- Houses the two-stage reduction of one driven wheel, between a chassis and a lid. Six a year.
- Datum: wheel axis on the chassis's side face; y up, z outward. The chassis backs only y = -106 to -11.
- Shaft axes and inner bearings: output (0, 0), 25 x 47 x 12; lay shaft (-78.4, 0), 15 x 32 x 9; input (-78.4, -57.5), 12 x 28 x 8. Their outward faces lie at z = 16; the lid sits at z = 55.
- Gear tip radii are 66.7, 48.6 and 10.8, between z = 18 and 53.
- The input shaft leaves toward the chassis through a 12 x 22 x 7 seal.
- The lay shaft's outer bearing is pressed on with the shaft in place; that force must not pass through the inner bearing's balls.
- The wheel's rim turns at radius 165.
- Loads: 590 N at the wheel, z = 86.5; 91 N m peak. Grease inside, street dust outside.

Three bearing seats and two joint faces must be true to each other, and six a year don't repay a casting pattern, so the case is milled from 6061-T6 and painted outside the fits.

The wall follows the gears as a belt round rooms of radius 70, 52 and 20, which leaves over 3 mm round both large wheels. Its farthest point is 140 from the wheel axis, inside the rim's 165.

The wall is 10 thick, so a 5.5 screw hole leaves 2.25 on each side. Four through holes sit low, where there is chassis behind them; three M5 threads hold the lid elsewhere. Each joint face has two 4 mm dowel holes.

Between the bearing bosses the floor drops to 5 mm to save weight. Behind the lay shaft a 16 mm bore lets an anvil back the shaft's end during pressing; a cap closes it afterwards.

The model, in build123d:

```python
"""Gear case."""

import math
from build123d import *

HELIX = 15
FAST_M, INPUT_TEETH, LAY_TEETH = 1, 19, 92
SLOW_M, PINION_TEETH, OUTPUT_TEETH = 1.5, 17, 84
OUTPUT_AT = (0, 0)
LAY_AT = (-SLOW_M * (PINION_TEETH + OUTPUT_TEETH) / 2 / math.cos(math.radians(HELIX)), 0)
INPUT_AT = (LAY_AT[0], -FAST_M * (INPUT_TEETH + LAY_TEETH) / 2 / math.cos(math.radians(HELIX)))
BEARINGS = {"6001": (12, 28, 8, 17.1), "6002": (15, 32, 9, 20.4), "6005": (25, 47, 12, 32), "6803": (17, 26, 5, 19.9)}  # bore, outside, width, inner ring
INPUT_SEAL = (12, 22, 7)
SEALING_CAP = (16, 4)  # it shuts the H7 bore through which an anvil backs the lay shaft
SHAFTS = [(OUTPUT_AT, "6005", 70, 29, 38), (LAY_AT, "6002", 52, 20, 25), (INPUT_AT, "6001", 20, 23, INPUT_SEAL[1])]
CASE_WALL = 10
CASE_FLOOR = 5
SEAT_Z = 16
CASE_H = 55
LONG_SCREWS, SHORT_SCREWS, LID_DOWELS, CASE_DOWELS, DOWEL, DOWEL_HOLE = (213, 255, 280, 332), (25, 90, 155), (0, 122), (200, 305), (4, 12), 8  # degrees round the wall
STANDING = (Align.CENTER, Align.CENTER, Align.MIN)
CASE_THREAD = (5, 13, 16)
CLEAR = {3: 3.4, 4: 4.5, 5: 5.5, 6: 6.6, 8: 9}


def polar(r, angle, centre=(0, 0)):
    return centre[0] + r * math.cos(math.radians(angle)), centre[1] + r * math.sin(math.radians(angle))


def pegs(points, d, z0, z1, mode=Mode.ADD):
    """Round bosses along z in the part that is being built."""
    with Locations(*[(x, y, min(z0, z1)) for x, y in points]):
        Cylinder(d / 2, abs(z1 - z0), align=STANDING, mode=mode)


def holes(points, d, z0, z1):
    pegs(points, d, z0, z1, Mode.SUBTRACT)


def bores(places, d, depth):
    """Holes that enter at these places, against their z."""
    with Locations(*places):
        Cylinder(d / 2, depth, align=(Align.CENTER, Align.CENTER, Align.MAX), mode=Mode.SUBTRACT)


def blind(places, d, thread, depth):
    """Drilled holes that end in the drill's point; with a length of thread, d is its major diameter."""
    core = {3: 2.5, 4: 3.3, 5: 4.2, 6: 5, 8: 6.8, 10: 8.5}[d] if thread else d
    tip = core / 2 / math.tan(math.radians(70))
    bores(places, d, thread or depth)
    bores(places, core, depth)
    with Locations(*[place * Pos(0, 0, -depth - tip) for place in places]):
        Cone(0, core / 2, tip, align=STANDING, mode=Mode.SUBTRACT)


def lead_in(places, d, c=0.5):
    with Locations(*[place * Pos(0, 0, -c) for place in places]):
        Cone(d / 2, d / 2 + c, c, align=STANDING, mode=Mode.SUBTRACT)


def on_top(points, z):
    return [Pos(x, y, z) for x, y in points]


def below(points, z):
    return [Pos(x, y, z) * Rot(180, 0, 0) for x, y in points]


def case_outline(grow):
    """The belt round the three shafts' rooms."""
    circles = [(Vector(*at), room + grow) for at, _, room, *_ in SHAFTS]
    angles = [math.degrees(math.atan2((b - a).Y, (b - a).X) - math.acos((p - q) / (b - a).length)) for (a, p), (b, q) in zip(circles, circles[1:] + circles[:1])]
    with BuildSketch() as outline:
        with BuildLine():
            for k, (at, r) in enumerate(circles):
                start, (after, next_r) = angles[k - 1], circles[(k + 1) % 3]
                CenterArc(at, r, start, (angles[k] - start) % 360)
                Line(polar(r, angles[k], tuple(at)), polar(next_r, angles[k], tuple(after)))
        make_face()
    return outline.sketch


def on_wall(angles):
    """Points in the middle of the case's wall, where it faces these ways."""
    return [max((polar(room + CASE_WALL / 2, a, at) for at, _, room, *_ in SHAFTS), key=lambda p: Vector(*p).dot(Vector(*polar(1, a)))) for a in angles]


def case_floor():
    with BuildSketch() as floor:
        add(case_outline(0))
        for at, _, _, boss, _ in SHAFTS:
            with Locations(at):
                Circle(boss, mode=Mode.SUBTRACT)
        fillet([v for v in floor.vertices() if (Vector(v) - Vector(*INPUT_AT)).length < SHAFTS[2][3] + 0.01], 6.5)
    return floor.sketch


with BuildPart() as case:
    extrude(case_outline(CASE_WALL), amount=CASE_H)
    extrude(Plane.XY.offset(SEAT_Z) * case_outline(0), amount=CASE_H, mode=Mode.SUBTRACT)
    extrude(Plane.XY.offset(CASE_FLOOR) * case_floor(), amount=CASE_H, mode=Mode.SUBTRACT)
    for at, bearing, _, _, relief in SHAFTS:
        _, d, w, _ = BEARINGS[bearing]
        holes([at], d, SEAT_Z - w, SEAT_Z)
        holes([at], relief, 0 if at == INPUT_AT else SEAT_Z - w - 1, SEAT_Z)
        lead_in(on_top([at], SEAT_Z), d)
    lead_in(below([INPUT_AT], 0), INPUT_SEAL[1])
    holes([LAY_AT], SEALING_CAP[0], 0, SEAT_Z)
    lead_in(below([LAY_AT], 0), SEALING_CAP[0])
    holes(on_wall(LONG_SCREWS), CLEAR[5], 0, CASE_H)
    blind(on_top(on_wall(SHORT_SCREWS), CASE_H), *CASE_THREAD)
    blind(on_top(on_wall(LID_DOWELS), CASE_H) + below(on_wall(CASE_DOWELS), 0), DOWEL[0], 0, DOWEL_HOLE)

result = case.part
```
